This is the sliding post of a conveyor stand, 4,000 a year. Heights are from its lower end, at the lowest setting.

- Leg: a channel around it, 57.8 mm between flanges, with 3 mm inside corners. Its web slot is 11 mm wide, from 9.5 to 419 mm. It is 430 mm high and stands on a foot plate, with a 3 mm weld bead inside its web. The post rises 335 mm.
- Clamping: two M10 bolts through the slot, 60 mm or more apart at every height. A 24 mm socket must reach the nuts.
- Cross tubes: 50 mm wide, 30 mm high, entering from inboard, centred at 193 and 493 mm.
- Bracket: pivots on an M10 bolt at 646 mm, locks with another at 676 mm, tilts 40 degrees each way. Its underside is at 705 mm. Two M10 bolt ends hang 13 mm below that, 35 mm either side of centre, 15 mm inboard of the post's outer face.
- Load: 1,950 N down, 100 N along the conveyor at 710 mm.

The cross tubes must enter from inboard and the nuts must be reached from there, so the post is a channel open on that side. It is laser-cut from 3 mm S235 and folded twice. Inside it is 50.6 mm wide, 0.3 mm clear on each side of a tube; outside it is 56.6 mm, with 1.2 mm of play in the leg.

Clamp holes sit at 15, 79, 143, 271 and 335 mm. The 64 mm pitch skips 207 mm, which lies behind the lower tube. Two holes always show in the slot, even at full height.

The post ends at 695 mm, under the bracket. Its flange tops are cut at 45 degrees over 24 mm, because the hanging bolt ends would strike square corners. At the bottom the web stops 4 mm short, over the bead, so the flanges can stand on the foot.

At full height the push gives 100 N × 615 mm at the leg's top. Over the channel's section modulus of 5,400 mm³ that is about 11 MPa in the flanges.

The part in OpenSCAD (millimetres):

```openscad
// Upright.

$fn = 96;

LOWEST = 715;
RAISED = 8;
SHEET = 3;                        // legs and uprights, bent to an inside radius of one thickness
HOLE = 11;                        // ISO 273 medium clearance for M10, in holes and slots
BEAD = 3;                         // leg of the fillet welds
FOOT_T = 5;
BRACE_W = 50;
BRACE_PLAY = 0.6;
UPRIGHT_L = 695;
UPRIGHT_W = BRACE_W + BRACE_PLAY + 2 * SHEET;
UPRIGHT_FLANGE = 30;
SLOPE = UPRIGHT_FLANGE - 2 * SHEET;  // flanges cut at 45 degrees, so that the hanging bolt ends swing past
RELIEF = BEAD + 1;                // the upright's web ends short, over the weld inside the leg
CLAMP_EDGE = 15;
CLAMP_PITCH = 64;
CLAMP_HOLES = [for (n = [0, 1, 2, 4, 5]) CLAMP_EDGE + n * CLAMP_PITCH];  // none behind the lower brace; three are spare
PIVOT_DROP = 64;                  // bed face to pivot bolt
LOCK_R = 30;                      // pivot bolt to lock bolt
UPRIGHT_Z = FOOT_T + RAISED;
TOP_Z = LOWEST + RAISED;
PIVOT_Z = TOP_Z - PIVOT_DROP;
PIVOT_HOLE = PIVOT_Z - UPRIGHT_Z;

eps = 0.01;


module rounded_rectangle(length, width, r) {
    offset(r = r)
        square([length - 2 * r, width - 2 * r], center = true);
}


// A folded channel along z: the web's outer face on x = 0, flanges toward +x.
module channel(length, width, flange) {
    linear_extrude(height = length)
        intersection() {
            translate([flange, 0])
                difference() {
                    rounded_rectangle(2 * flange, width, 2 * SHEET);
                    rounded_rectangle(2 * (flange - SHEET), width - 2 * SHEET, SHEET);
                }
            translate([-1, -width / 2 - 1])
                square([flange + 1, width + 2]);
        }
}


module upright() {
    difference() {
        channel(UPRIGHT_L, UPRIGHT_W, UPRIGHT_FLANGE);

        rotate([90, 0, 0])
            linear_extrude(height = UPRIGHT_W + 2, center = true) {
                translate([UPRIGHT_FLANGE, UPRIGHT_L])
                    polygon([[eps, eps], [-SLOPE - eps, eps], [eps, -SLOPE - eps]]);
                polygon([[-eps, -eps], [2 * SHEET + RELIEF + eps, -eps],
                         [2 * SHEET, RELIEF], [-eps, RELIEF]]);
            }

        for (z = concat(CLAMP_HOLES, [PIVOT_HOLE, PIVOT_HOLE + LOCK_R]))
            translate([-eps, 0, z])
                rotate([0, 90, 0])
                    cylinder(d = HOLE, h = SHEET + 2 * eps);
    }
}


upright();
```
